Needed: the shaft of a drone motor whose rotor bell turns outside the stator. Torque goes straight from bell to propeller; the shaft guides the bell and holds it down against lift. Heights are from the bell's top face, downward negative.

- The bell's boss has a 17 mm bore from 0 to -9 mm, with a lead-in 18 mm wide at the top.
- Two bearings of 12 mm bore have their outer ends at -12 and -49 mm.
- A wave washer, 17 mm across, works in a 0.8 mm gap on top of the upper bearing.
- The propeller hub has a 20 mm centring recess, 2.5 mm deep, above the bell.
- An M6 screw with a washer closes the lower end.
- Lift is 250 N and speed 4,500 rpm, in rain and spray.
- The bell must come off for service with the bearings left in place.
- 1,600 a year.

Sliding out of its bearings at each service would wear a soft shaft, and spray would rust a plain steel one. So it is 420 stainless, turned, hardened to 48 HRC and ground.

The journal is 11.99 mm, a sliding fit in both bearings. Above it the shaft steps out at -11.2 mm, and that step presses on the wave washer.

The seat in the bell is 17.045 mm, a press fit of 0.045 mm in the 17 mm bore, with a tapered start. The joint need not carry lift by friction: a head 19.95 mm across lies over the bell's top face. Lift of 250 N on that 58 mm² ring is about 4 MPa.

The same head stands 2 mm high and centres the propeller hub in its recess. At the lower end, flush with the bearing, an M6 thread 12 mm deep takes the screw that holds everything down.

The model, in CadQuery:

```python
"""Motor shaft, upright as it runs. The bell's top face, from which the brief's heights count, is at z = 72."""

import cadquery as cq

MOUNT_H = 50
DECK_Z = MOUNT_H / 2
STATOR_H = 22
STATOR_Z = 38
BASE_FROM, BASE_TO = DECK_Z - 2, STATOR_Z + STATOR_H
BELL_TO = 72
JOURNAL_D, SEAT_D, SEAT_TIGHT, HEAD_D, HEAD_H = 11.99, 17, 0.045, 20, 2  # the journal is g6: the bell slides into its bearings, and out for service
PRELOAD_GAP = 0.8
SHAFT_TAP = 12
SHAFT_COLLAR = BASE_TO + PRELOAD_GAP
SHAFT = [(JOURNAL_D - 1, BASE_FROM), (JOURNAL_D, BASE_FROM + 0.5), (JOURNAL_D, SHAFT_COLLAR), (SEAT_D - 0.6, SHAFT_COLLAR), (SEAT_D + SEAT_TIGHT, SHAFT_COLLAR + 1),
         (SEAT_D + SEAT_TIGHT, BELL_TO), (HEAD_D - 0.05, BELL_TO), (HEAD_D - 0.05, BELL_TO + HEAD_H - 0.5), (HEAD_D - 1.05, BELL_TO + HEAD_H)]
profile = [(0, BASE_FROM + SHAFT_TAP), (6, BASE_FROM + SHAFT_TAP), (6, BASE_FROM), *SHAFT, (0, BELL_TO + HEAD_H)]

result = (
    cq.Workplane("XZ")
    .polyline([(d / 2, z) for d, z in profile])
    .close()
    .revolve(360, (0, 0, 0), (0, 1, 0))
)
```
